A crop-spraying drone of 87 kg stands on two of these, one along each side. Measured from the aircraft's middle on the ground, the frame offers two sockets a side, whose axes run from (157, ±190, 455.5) mm down toward (296, ±420, 19). Each socket has a bore of 24.2 mm; its seat lies 28 mm along the axis from the upper point, its M5 cross bolt, which is level and square to the leg, at 56 mm and its mouth at 72 mm. As the axes converge upward, the sockets are pushed onto the legs first and then screwed to the frame. Crossbars are clamped to the legs 263 mm above the ground, and foam sleeves, 38 mm across, cushion the ground contact. A landing with a full tank at 2 g puts 430 N on each leg. Soil, fertiliser and rinsing water are daily company, and 1,000 pieces are needed a year.

Two legs and the skid between them can be one tube, which leaves no joint near the ground. I choose 24 x 1.5 mm in 6061, bent soft, as T4, and aged afterwards to T6.

The sockets' axes fix the leg's slope, so each bend turns 116.7°. Its centreline radius is 68 mm, 2.8 times the diameter, which the soft tube takes without flattening much. Between the bends lies a straight skid of 620 mm.

The ground pushes near the start of the bend, about 148 mm sideways of the socket's mouth. That gives 430 N × 0.148 m = 64 N m; the tube's section modulus is 562 mm³, so the stress is 113 MPa, against a yield of about 240. I count on no help from the crossbars.

The bolt holes, 5.5 mm, are drilled in a jig after bending, so that bending errors don't shift them. They lie 28 mm from the tube's ends, inside the sockets.

CAD program (FreeCAD, mm):

```python
"""Leg hoop, drawn flat: the origin is the middle of the skid's axis, x runs along the skid and y up toward the sockets. hoop_place sets it on the aircraft."""

import math
import FreeCAD as App
import Part
from FreeCAD import Vector

UP = Vector(0, 0, 1)
CLEAR = {3: 3.4, 4: 4.5, 5: 5.5, 6: 6.6}


def sin(degrees):
    return math.sin(math.radians(degrees))


def cos(degrees):
    return math.cos(math.radians(degrees))


def tan(degrees):
    return math.tan(math.radians(degrees))


FRAME_Z, FRAME_H, DECK_T = 496, 66, 2.5
BEAM_LOW = FRAME_Z - FRAME_H / 2
DECK_LOW = BEAM_LOW - DECK_T
LEG_D, LEG_WALL, LEG_TOP, SKID_X, SKID_CORNER, SKID_BEND, SLEEVE_D = 24, 1.5, (157, 190), 296, 420, 68, 38
SKID_Z = SLEEVE_D / 2
LEG_SEAT = 28
LEG_BOLT = 56
LEG_PLATE_T = 5
LEG_START = Vector(*LEG_TOP, DECK_LOW - LEG_PLATE_T)
LEG_RUN = Vector(SKID_X, SKID_CORNER, SKID_Z) - LEG_START
LEG_WAY = Vector(LEG_RUN).normalize()
LEG_TURN = math.degrees(math.acos(-LEG_WAY.y))  # the bend from leg to skid

LEG_FREE = LEG_RUN.Length - LEG_SEAT - SKID_BEND * tan(LEG_TURN / 2)  # a leg's straight
SKID_HALF = SKID_CORNER - SKID_BEND * tan(LEG_TURN / 2)


def hoop_place(side):
    up = Vector(-side * LEG_WAY.x, 0, -LEG_WAY.z)
    along = Vector(0, side, 0)
    return App.Placement(Vector(side * SKID_X, 0, SKID_Z), App.Rotation(along, up, along.cross(up), "XYZ"))


# One half of the tube: skid, bend and leg
up = Vector(cos(LEG_TURN), sin(LEG_TURN), 0)
bend_start = Vector(SKID_HALF, 0, 0)
bend_centre = Vector(SKID_HALF, SKID_BEND, 0)
bend_end = Vector(SKID_HALF + SKID_BEND * sin(LEG_TURN), SKID_BEND * (1 - cos(LEG_TURN)), 0)

circles = [Part.Wire(Part.Circle(Vector(0, 0, 0), Vector(1, 0, 0), r).toShape()) for r in (LEG_D / 2, LEG_D / 2 - LEG_WALL)]
ring = Part.makeFace(circles, "Part::FaceMakerBullseye")
bend_ring = ring.translated(bend_start)
leg_ring = bend_ring.rotated(bend_centre, Vector(0, 0, 1), LEG_TURN)

skid = ring.extrude(bend_start)
bend = bend_ring.revolve(bend_centre, Vector(0, 0, 1), LEG_TURN)
leg = leg_ring.extrude(up * LEG_FREE)
half = skid.multiFuse([bend, leg])

# The bolt hole goes level through the leg as it stands on the aircraft
at = bend_end + up * (LEG_FREE + LEG_SEAT - LEG_BOLT)
normal = hoop_place(1).Rotation.inverted().multVec(UP.cross(LEG_WAY).normalize())
half = half.cut(Part.makeCylinder(CLEAR[5] / 2, LEG_D + 2, at - normal * (LEG_D / 2 + 1), normal))

hoop = half.fuse(half.mirror(Vector(0, 0, 0), Vector(1, 0, 0)))

result = hoop
Part.show(result)
```
